Five small pistons in each kit need a seal that works both ways, since water is pushed at up to 4.5 bar (8 bar in misuse) and also sucked back. The bore is 10 mm. The piston has a disc of 9.8 mm, and in front of it a neck of 3.7 mm diameter and 2.4 mm length that carries a head of 5.4 mm diameter and 2 mm height. Water enters through a 1.2 mm hole: in four barrels through the side, centred 0.9 mm from the floor, in the fifth through the middle of the floor, where a groove 8.4 mm long leads it outward. The seal comes to rest on that floor. Strokes run up to 48 mm, oiled with silicone. A child fits the seal by hand and must move it with little force. Yearly need: 500,000.

Pressure on one side and suction on the other call for two lips facing opposite ways. Each is undercut by a 1 mm groove, so pressure spreads the front one and suction the rear one. They measure 10.6 mm over the tips, a squeeze of 0.3 mm a side in the bore. Between them the body is only 9.4 mm, so nothing else rubs.

A nose 7 mm across meets the floor first. The front lip starts 1.9 mm behind its tip, and the port ends 1.5 mm from the floor, so the lip never runs over the hole. Round the nose the water still has a way in.

The cap is hollow to match the head and neck, and is stretched over them; no clip is needed. EPDM stands water and silicone oil. Compression moulding makes many in one plate, and the soft rubber peels off the core despite the undercut.

CAD program (FreeCAD, mm):

```python
"""Small piston seal."""

import FreeCAD as App
import Part
from FreeCAD import Vector

SMALL = 10
CAP_LONG = 5.4
CAP_NOSE = 1.9
CAP_SQUEEZE = 0.6
BUTTON_D, BUTTON_END, BUTTON_BACK, STEM_D = 5.4, -4.4, -2.4, 3.7  # the piston head that the cap is stretched over


def turned(profile):
    """Revolves corners (radius, level) about the z axis."""
    points = [Vector(u, 0, v) for u, v in profile]
    face = Part.Face(Part.makePolygon(points + points[:1]))
    return face.revolve(Vector(0, 0, 0), Vector(0, 0, 1), 360)


def make_cap(bore):
    """Rubber piston seal, oiled with silicone. Two thin lips press on the bore with 6 to 11 N, so suction alone draws it back; pressure spreads the front one, suction the rear one.
    Its nose meets the barrel's floor, which keeps the lips off the ports and leaves the water a way round."""
    r, tip, nose = bore / 2, (bore + CAP_SQUEEZE) / 2, BUTTON_D / 2 + 0.8
    front, rear = CAP_NOSE - CAP_LONG, -0.3
    lip = lambda end, way: [(r - 1.48, end + way), (r - 1.15, end + way), (r - 0.6, end), (tip - 0.05, end), (tip, end + way * 0.3), (r - 0.3, end + way * 1.4)]
    crown = [(nose, front), (r - 1.6, front)] if r - 1.6 > nose else []
    return turned([(0, -CAP_LONG), (nose - 0.6, -CAP_LONG), (nose - 0.05, 0.6 - CAP_LONG), *crown, *lip(front, 1), *lip(rear, -1)[::-1], (r - 1.55, -0.05),
                   (STEM_D / 2 + 0.02, -0.05), (STEM_D / 2 + 0.02, BUTTON_BACK), (BUTTON_D / 2, BUTTON_BACK), (BUTTON_D / 2, BUTTON_END), (0, BUTTON_END)])


result = make_cap(SMALL)
Part.show(result)
```
